80 a year of a socket that hangs a swinging conveyor arm on an upright post.

- The post is a round tube of 51 mm outside diameter. The socket is lowered over its top and must come off again for transport.
- Datum: underside of a 12 mm plate that reaches out from the socket to the arm.
- On that plate lies a tube 50 mm high, and under it a gusset 125 mm deep. All three are welded to one side of the socket.
- The post has a 12.25 mm cross hole 74 mm below the datum, square to the direction of the plate. It fixes height and heading.
- The arm bends the joint with 300 N m at rest and 660 N m in bumps.
- Outdoors.

Square hollow section of 60 x 60 x 4 has a clear width of 52 mm, so it slips over the 51 mm post with half a millimetre on each side. That is the nominal fit: EN 10219 lets the width come out 0.6 mm small and each wall 0.4 mm thick, 1.4 mm in all, so each bar is tried on a piece of post before it is sawn. Its flat face also gives plate, tube and gusset a straight seam, which a round sleeve would not. It needs only a saw cut, one drilled cross hole and, where the tube's inner weld bead is in the way, a grinder.

Length comes from what is welded on. From 134 mm below the datum to 86 mm above, 220 mm in all, it passes the gusset by 9 mm and the tube by 24 mm, which leaves room to end the welds.

That length also holds the moment. The post bears near the two ends, about 200 mm apart, so a bump presses with 3.3 kN. If 50 mm of wall carries it over a span of 56 mm, between corners that give a little, the wall bends at roughly 240 MPa, and S355 leaves a factor of 1.5.

The 12.25 mm hole runs through the two faces without welds, 60 mm above the lower end.

The model, in build123d:

```python
"""Jib sleeve. z = 0 is its lower end, 134 mm below the underside of the plate, which is welded to the +x face.
JIB_SLEEVE and JIB_BOLT_DROP count from a level 4 mm below that underside."""

from build123d import *

BIG = 60
WALL = 4
POST_HOLE = 12.25
JIB_SLEEVE = (-130, 90)
JIB_BOLT_DROP = 70
X, Y, Z = Vector(1, 0, 0), Vector(0, 1, 0), Vector(0, 0, 1)
LOW = (Align.CENTER, Align.CENTER, Align.MIN)


def on(origin, z=Z, x=None):
    """A place with its z and x along these directions."""
    z = Vector(z)
    return Plane(origin, x_dir=x if x is not None else (Y if abs(z.X) > 0.9 else X), z_dir=z).location


def box_section(w, h, wall):
    """Hollow section EN 10219."""
    with BuildSketch(mode=Mode.PRIVATE) as sketch:
        RectangleRounded(w, h, 1.5 * wall)
        RectangleRounded(w - 2 * wall, h - 2 * wall, 0.5 * wall, mode=Mode.SUBTRACT)
    return sketch.sketch


def rounds(points, d, length, place=Location(), mode=Mode.ADD):
    with Locations(*[place * Pos(x, y) for x, y in points]):
        Cylinder(d / 2, length, align=LOW, mode=mode)


def holes(points, d, depth=100, place=Location()):
    """Holes from the place's plane along its z."""
    rounds(points, d, depth, place, Mode.SUBTRACT)


def cross_holes(heights, d, way=X, reach=100):
    for z in heights:
        holes([(0, 0)], d, 2 * reach, on(Vector(0, 0, z) - way * reach, way))


with BuildPart() as sleeve:
    extrude(box_section(BIG, BIG, WALL), JIB_SLEEVE[1] - JIB_SLEEVE[0])
    cross_holes([-JIB_SLEEVE[0] - JIB_BOLT_DROP], POST_HOLE, Y)

result = sleeve.part
```
